A hand dial on an outdoor machine is held by a screw in its centre. We want a neat cover over that screw which can be prised off for service.

Measure from the ledge on which the cover rests. The dial's recess above it is 55.2 mm across and 1.8 mm deep. The dial's floor lies between 4.5 and 7 mm below the ledge. It has two windows on opposite sides, with outer edges at a radius of 23.1 mm and inner ones at 19.8 mm; one is 8.4 mm wide, the other 6.4 mm. The screw head ends 1.6 mm below the ledge. A fixed lug passes 11 mm below it as the dial turns.

A 2 mm index notch cuts through the dial's rim and the ledge, to 0.8 mm below the ledge, a quarter turn from the windows. Sun, rain and wet hands are normal. 30,000 a year, please.

The cover lies in the sun in plain view, so it is ASA, injection moulded.

It is a 55 mm disc, 1.8 mm thick at its edge and therefore level with the dial's rim. The top rises gently to 2.8 mm, so water runs off.

Two fingers go through the dial's windows. They are 8 and 6 mm wide, so the cover fits only one way round. That lets me put the mould's gate where the index notch is, and its trace never touches the recess. The same notch takes a small blade to prise the cover off.

Each finger hooks 0.4 mm under the floor. Bending 0.4 mm over 7.4 mm at a thickness of 1.3 mm strains it by 1.5 x 1.3 x 0.4 / 7.4² = 1.4%, which suits a cover that is seldom removed. But a sharp corner at the root can double that strain, so each finger has a 0.5 mm radius there on its outer side, which is stretched as the finger snaps in. The tips end 9.6 mm down and pass over the fixed lug with 1.4 mm to spare.

CAD program (FreeCAD, mm):

```python
"""Dial cap. Two fingers hook 0.4 under the dial's floor: about 15 N on, 30 N off."""

import math
import FreeCAD as App
import Part
from FreeCAD import Vector

RIB_DRAFT = 0.6  # degrees, ribs, bosses and bores
DIAL_H = 17
DIAL_CAP_D = 55
DIAL_FLOOR = (8, 10.5)
FINGER_R, DIAL_FINGERS = 23, {90: 8, 270: 6}  # degrees: width. The dial cap fits one way only, with its gate in the index mark


def slope(degrees):
    return math.tan(math.radians(degrees))


def tapered(wide, z0, z1, length):
    """A bar along x, `wide` at z0; its sides lean in on the way to z1."""
    a = wide / 2
    b = a - abs(z1 - z0) * slope(RIB_DRAFT)
    points = [Vector(0, -a, z0), Vector(0, a, z0), Vector(0, b, z1), Vector(0, -b, z1)]
    return Part.Face(Part.makePolygon(points + points[:1])).extrude(Vector(length, 0, 0))


r, out, hook = DIAL_CAP_D / 2, FINGER_R, DIAL_FLOOR[0] - DIAL_H + 2

root = 0.5  # radius of the root's outer side, stretched as the finger snaps in
section = [(out + root, 0.04), (out + 1, 0.04), (out + 1, 0.5), (out - 1.4, 0.5), (out - 1.2, hook - 2.6), (out - 0.4, hook - 2.6), (out + 0.5, hook - 0.8), (out + 0.5, hook - 0.4), (out, hook + 0.1), (out, 0.04 - root)]  # its foot lies just inside the disc
points = [Vector(x, -r, z) for x, z in section]
middle = Vector(out + root - root * math.sqrt(0.5), -r, 0.04 - root + root * math.sqrt(0.5))
root_arc = Part.Arc(points[-1], middle, points[0]).toShape()
finger = Part.Face(Part.Wire(Part.makePolygon(points).Edges + [root_arc])).extrude(Vector(0, 2 * r, 0))

# the disc, with a domed top of radius 380
rim, top = Vector(r, 0, 1.8), Vector(0, 0, 2.8)
half = (rim - top).Length / 2
sagitta = 380 - math.sqrt(380**2 - half**2)
crown = (rim + top) * 0.5 + Vector(top.z - rim.z, 0, r).normalize() * sagitta
profile = Part.makePolygon([rim, Vector(r, 0, 0), Vector(r - 3.5, 0, 0), Vector(0, 0, 0.8), top])
dome = Part.Arc(top, crown, rim).toShape()
cap = Part.Face(Part.Wire(profile.Edges + [dome])).revolve(Vector(0, 0, 0), Vector(0, 0, 1), 360)

fingers = [finger.common(tapered(wide, 1, hook - 3, r)).rotated(Vector(0, 0, 0), Vector(0, 0, 1), a) for a, wide in DIAL_FINGERS.items()]

result = cap.multiFuse(fingers).removeSplitter()
Part.show(result)
```
